An air slide is mounted by this plate, which also closes its 28 mm cylinder, stops the piston's rubber ring (1.5 kN) and distributes air at up to 8 bar. Take (u, v) from the centre line, u to the right and v up, seen from the machine side. On the inner side is an 80 × 80 mm body with M6 screws at (±20, ±11), 4 mm dowels at (±21, 0), tool-air passages at (±8.5, ±29) and a retract passage at (0, −22). Its 16 mm corner voids at (±25.5, ±22.5) must breathe and drain; the T-slots in its left and right sides are 21 mm wide inside and reach in to u = ±28.5. Two 12 mm guide rods at (−25.5, 22.5) and (25.5, −22.5) reach 2.5 mm past the joint, the first with a 3 mm magnet behind it, and can overrun by 1.3 mm; a top switch slot 5.8 mm wide at u = −24.5 must continue over it. The machine side needs M6 threads at (±35, ±35), M8 at (±34, 0), 6 mm dowels at (−8.7, 10.3) and (8.7, −10.3), M5 ports at (±8.5, ±29), and hose-free ports for both strokes. An M5 throttle feeds the extend stroke from the top. Yearly need: 600.

The plate is a manifold with work on both faces and all four edges, so it is milled from 6061 and hard anodised. At 15.5 mm thick it holds the cross drillings between the pockets and the mounting face.

The pockets behind the rods are 14 mm wide, 7 mm deep at the magnet and 4 mm at the plain rod. Both leave 1.5 mm behind the moving part, more than the 1.3 mm overrun. The extend gallery passes behind the magnet's pocket, so it lies 5.5 mm from the mounting face, which leaves 0.9 mm of wall. At 7.5 mm, where the retract gallery runs, it would break into that pocket.

O-ring recesses 1.15 mm deep seal the cylinder, the retract passage and the four tool chambers. Air at 8 bar pushes with about 700 N inside the cylinder's ring and 500 N inside those of the four tool chambers, and the arriving piston with 1.5 kN; four M6 screws share this. Their heads sit in counterbores 7 mm deep, 1 mm below the face. Shallow grooves, 2 × 0.8 mm, let the body's corner voids breathe and drain downward.

CAD program (CadQuery, mm):

```python
"""Base plate. u runs along x and v along z; the mounting face lies at y = 0, the inner face at y = PLATE_T."""

import math
import cadquery as cq

SIDE = 80
HALF = SIDE / 2
PLATE_T = 15.5
GAP = 1.5  # left behind the magnet and the plain rod; more than they can overrun
EDGE = 0.4  # broken edges of the plates
LEAD = 0.4  # lead-in of holes
PORT_LEAD = 0.2  # lead-in of an air port, which keeps its sealing face
PITCH = {3: 0.5, 4: 0.7, 5: 0.8, 6: 1, 8: 1.25, 12: 1}  # ISO metric coarse; M12 is fine


def core(thread):
    """The tap drill of a thread."""
    return math.ceil(round((thread - PITCH[thread]) * 10, 3)) / 10


def four(u, v):
    return [(-u, v), (u, v), (u, -v), (-u, -v)]


def opposite(u, v):
    return [(u, v), (-u, -v)]


CORNER_M, CORNERS = 6, four(35, 35)
MOUNT_M, MOUNTS = 8, opposite(34, 0)  # in line with the body's T-slots
SCREWS = four(20, 11)
SCREW_CLEAR = 6.6
COUNTERBORE_D, BASE_COUNTERBORE = 11, 7
DOWELS = opposite(21, 0)
DOWEL_SLIP_D = 4.02
LOCATOR_D, LOCATOR_DEPTH, LOCATOR_R, LOCATOR_ANGLE = 6, 9, 13.5, 130  # H7, for the user's dowels
LOCATORS = opposite(LOCATOR_R * math.cos(math.radians(LOCATOR_ANGLE)), LOCATOR_R * math.sin(math.radians(LOCATOR_ANGLE)))
SENSOR_SLOTS = (-24.5, -32.5)
SENSOR_DEPTH = 5
ENTRY_W, ENTRY_L, ENTRY_DEPTH = 7, 7, SENSOR_DEPTH  # the inner slot runs on into the base plate
PORT_M, PORT_THREAD, PORT_DRILL = 5, 6.5, 8  # M5 air ports, ISO 16030
SMALL_M, SMALL_THREAD = 4, 4.5  # hose-free ports
GALLERY_Y = 7.5  # plane of the cross drillings, all but the extend gallery
GALLERY_V, GALLERY_DEPTH = 20, 41  # the extend gallery comes from the left at +v, the retract gallery from the right at -v
GALLERY_PLANES = (5.5, GALLERY_Y)  # extend, retract; the first passes behind the magnet's pocket
DIRECT_PORTS, DIRECT_PAST = opposite(-28, 23), 1  # hose-free ports: extend, retract; each is drilled so far past its gallery's middle
EXTEND_V, EXTEND_DEPTH = 11.5, 29.5  # the extend drilling opens behind the piston, beside its bumper
RISER_D, RISER_DEPTH = 3.8, 8.5  # from the base plate's inner face to a drilling
RETURN_V = 22  # the retract passage lies so far below the centre line
TUBE_V = 29
TUBES = four(8.5, TUBE_V)  # the four tool passages
SIDE_PORT_U, SIDE_PORT_DEPTH = 15, 12  # their side ports
LINKS, LINK_D, LINK_DEPTH = four(10, TUBE_V), 10, 9.5  # chambers that join face port, side port and tube
VENT_W, VENT_DEPTH = 2, 0.8
VENTS = [(way * u, top, bottom) for way in (-1, 1) for u, top, bottom in ((30, 18, 8), (25, -29, -HALF))]  # u, and v from and to: into a T-slot's roof, out of the underside
CYLINDER_RING = (30, 1.5)
RETURN_RING = (5, 1.5)
LINK_RING = (11, 1.5)
RING_DEPTH, RING_W = 1.15, 2  # their recesses and grooves
GUIDE_U, GUIDE_V = 25.5, 22.5
GUIDES = opposite(-GUIDE_U, GUIDE_V)  # the first lies under the sensor slots and carries the magnet
GUIDE_Y = 13  # rear end of the guide rods, retracted
MAGNET_T = 3
POCKET_D = 14
POCKET_DEPTHS = (PLATE_T - GUIDE_Y + MAGNET_T + GAP, PLATE_T - GUIDE_Y + GAP)  # in the base plate, behind each rod
REAR, FRONT, TOP, BOTTOM, LEFT, RIGHT = (0, -1, 0), (0, 1, 0), (0, 0, 1), (0, 0, -1), (-1, 0, 0), (1, 0, 0)


def across(places, y):
    """Places of the section, as points in the plane at y."""
    return [(u, y, v) for u, v in places]


def hole(*steps, lead=LEAD, point=False):
    """A hole down from z = 0 in steps of (diameter, depth), with a lead-in, and a flat floor or a drill's point."""
    outline, top = [(0, 0), (steps[0][0] / 2 + lead, 0)] if lead else [(0, 0)], -lead
    for d, depth in steps:
        outline += [(d / 2, top), (d / 2, -depth)]
        top = -depth
    outline.append((0, top - point * steps[-1][0] / 2 / math.tan(math.radians(59))))
    return cq.Workplane("XZ").polyline(outline).close().revolve(360, (0, 0), (0, 1)).val()


def tapped(thread, length, depth, lead=LEAD):
    """A thread of that length in a drilled hole of that depth."""
    return hole((thread, length), (core(thread), depth), lead=lead, point=True)


def drill(body, face, points, cutter):
    """The body with the cutter sunk at each point of a face, whose outward normal is given."""
    for point in points:
        body = body.cut(cutter.moved(cq.Plane(origin=point, normal=face).location))
    return body


def outside(o_ring):
    return o_ring[0] + 2 * o_ring[1]


plate = (
    cq.Workplane("XY")
    .box(SIDE, PLATE_T, SIDE, centered=(True, False, True))
    .edges("<Y or |Y")
    .chamfer(EDGE)  # the inner face meets the body flush
)

# base face: mounting threads, dowel holes and the screws into the body
for places, thread in ((CORNERS, CORNER_M), (MOUNTS, MOUNT_M)):
    plate = drill(plate, REAR, across(places, 0), hole((thread, PLATE_T)))
plate = drill(plate, REAR, across(SCREWS, 0), hole((COUNTERBORE_D, BASE_COUNTERBORE), (SCREW_CLEAR, PLATE_T), lead=PORT_LEAD))
plate = drill(plate, REAR, across(LOCATORS, 0), hole((LOCATOR_D, LOCATOR_DEPTH), lead=PORT_LEAD, point=True))
plate = drill(plate, FRONT, across(DOWELS, PLATE_T), hole((DOWEL_SLIP_D, PLATE_T)))

# tool passages: face port, side port and the chamber that joins them to the tube
plate = drill(plate, REAR, across(TUBES, 0), hole((PORT_M, PLATE_T - LINK_DEPTH), lead=PORT_LEAD))
for face, v in ((TOP, HALF), (BOTTOM, -HALF)):
    side_ports = across([(-SIDE_PORT_U, v), (SIDE_PORT_U, v)], GALLERY_Y)
    plate = drill(plate, face, side_ports, tapped(PORT_M, PORT_THREAD, SIDE_PORT_DEPTH, PORT_LEAD))
plate = drill(plate, FRONT, across(LINKS, PLATE_T), hole((outside(LINK_RING), RING_DEPTH), (LINK_D, LINK_DEPTH), lead=0))

# drive air: throttle port, hose-free ports, their galleries, and the risers to the body
throttle = [(0, GALLERY_Y, HALF)]
plate = drill(plate, TOP, throttle, tapped(PORT_M, PORT_THREAD, PORT_DRILL, PORT_LEAD))
plate = drill(plate, TOP, throttle, hole((core(SMALL_M), EXTEND_DEPTH), lead=0, point=True))
for port, y, face, way in zip(DIRECT_PORTS, GALLERY_PLANES, (LEFT, RIGHT), (-1, 1)):
    plate = drill(plate, REAR, across([port], 0), tapped(SMALL_M, SMALL_THREAD, y + DIRECT_PAST))
    plate = drill(plate, face, [(way * HALF, y, -way * GALLERY_V)], tapped(PORT_M, PORT_THREAD, GALLERY_DEPTH, PORT_LEAD))
plate = drill(plate, FRONT, across([(0, EXTEND_V), (0, -RETURN_V)], PLATE_T), hole((RISER_D, RISER_DEPTH), lead=0, point=True))
plate = drill(plate, FRONT, [(0, PLATE_T, -RETURN_V)], hole((outside(RETURN_RING), RING_DEPTH), lead=0))

# inner face: the cylinder's O-ring, the pockets behind the guide rods, and the vents
plate = plate.cut(
    cq.Workplane("XZ", origin=(0, PLATE_T, 0))
    .circle((sum(CYLINDER_RING) + RING_W) / 2)
    .circle((sum(CYLINDER_RING) - RING_W) / 2)
    .extrude(RING_DEPTH)
)
for place, depth in zip(GUIDES, POCKET_DEPTHS):
    plate = drill(plate, FRONT, across([place], PLATE_T), hole((POCKET_D, depth), lead=0))
for u, top, bottom in VENTS:
    plate = plate.cut(
        cq.Workplane("XZ", origin=(u, PLATE_T, (top + bottom) / 2))
        .slot2D(top - bottom + VENT_W, VENT_W, 90)
        .extrude(VENT_DEPTH)
    )

# entry of the inner sensor slot
plate = plate.cut(
    cq.Workplane("XY", origin=(SENSOR_SLOTS[0], PLATE_T, HALF))
    .slot2D(2 * ENTRY_L, ENTRY_W, 90)
    .extrude(-ENTRY_DEPTH)
)

result = plate
```
